This rod is the lever of a hand valve and also its lock: pull to free it, swing, let go. Positions run along it from the stem's axis, positive toward the knob.

- Hub: 14 mm bore open at the back, ending in a step at -1.5 mm; 13 mm spring bore to a floor at 5.5 mm; then a 10.1 mm hole to the hub's outside at 11.45 mm.
- Spring: 10.4 mm inside, 11 mm long at rest on that floor; it pushes this part back with 16 to 24 N.
- Sleeve round the hub: bore radius 11.5 mm, outside radius 15 mm, with 7 mm lock holes. It can float by a few tenths.
- A 4 mm pull must free the lock.
- Knob: M8 thread 15 mm deep in a 12 mm metal insert, mouth at 136 mm; ball centre at 150 mm.
- 87 N sideways at the ball; 13 N m at the lock.
- Hosed daily; 5,000 a year.

Most of the length is a plain 10 mm shank, so the rod is cold-drawn stainless 304 wire with a headed collar. Turning it from 14 mm bar would waste about half the steel. At the hub's mouth, 87 N x 139 mm = 12.1 N m gives 123 MPa in the shank, against a yield of 400 MPa.

The collar is 13.9 mm across with its front face at -5.5 mm, where the spring rests at 11 mm. Its back is domed to 11.5 mm radius and beds in the sleeve's bore.

The lock tip is 6.9 mm across and ends at -14.7 mm, just inside the sleeve's outer face. A 4 mm pull brings it to -10.7 mm, where the edge of its end is 0.5 mm inside the bore. Its 1 mm chamfer finds the hole when the sleeve has floated.

At the other end a shoulder at 136 mm seats on the insert. A 6.3 mm relief behind the M8 thread lets the knob screw right down to it.

The model, in CadQuery:

```python
"""Pull rod. Along Z from the stem's axis: lock tip, collar, shank, thread."""

import cadquery as cq

EDGE = 0.3
PLAY = 0.1
HOUSING_D, HOUSING_BORE = 30, 23
LOCK_HOLE = 7
COLLAR_BORE = 14
ROD_D = 10  # wire as cold drawn, with a yield of 400 MPa
REACH = 150
TIP_END = EDGE - HOUSING_D / 2
TIP_LEAD = 1  # finds the lock hole wherever the housing floats
COLLAR_FACE = -5.5
THREAD_D = 8
THREAD_LENGTH = 12
RELIEF_D, RELIEF_WIDTH = 6.3, 2.5
INSERT_MOUTH = 14
ROD_SHOULDER = REACH - INSERT_MOUTH

collar_plane = cq.Workplane("XY", origin=(0, 0, COLLAR_FACE))

# The collar's back is domed to bed in the housing's bore
collar = (
    collar_plane.circle((COLLAR_BORE - PLAY) / 2)
    .extrude(-HOUSING_BORE)
    .intersect(cq.Workplane("XY").sphere(HOUSING_BORE / 2))
    .faces(">Z")
    .edges()
    .chamfer(EDGE)
)
tip = collar_plane.circle((LOCK_HOLE - PLAY) / 2).extrude(TIP_END - COLLAR_FACE)
shank = (
    collar_plane.circle(ROD_D / 2)
    .extrude(ROD_SHOULDER - COLLAR_FACE)
    .faces(">Z")
    .workplane()
    .circle(RELIEF_D / 2)
    .extrude(RELIEF_WIDTH)
    .faces(">Z")
    .workplane()
    .circle(THREAD_D / 2)
    .extrude(THREAD_LENGTH - RELIEF_WIDTH)
)

rod = collar.union(tip).union(shank)
rod = rod.faces("<Z").edges().chamfer(TIP_LEAD)
rod = rod.faces(">Z").edges().chamfer((THREAD_D - RELIEF_D) / 2)

result = rod
```
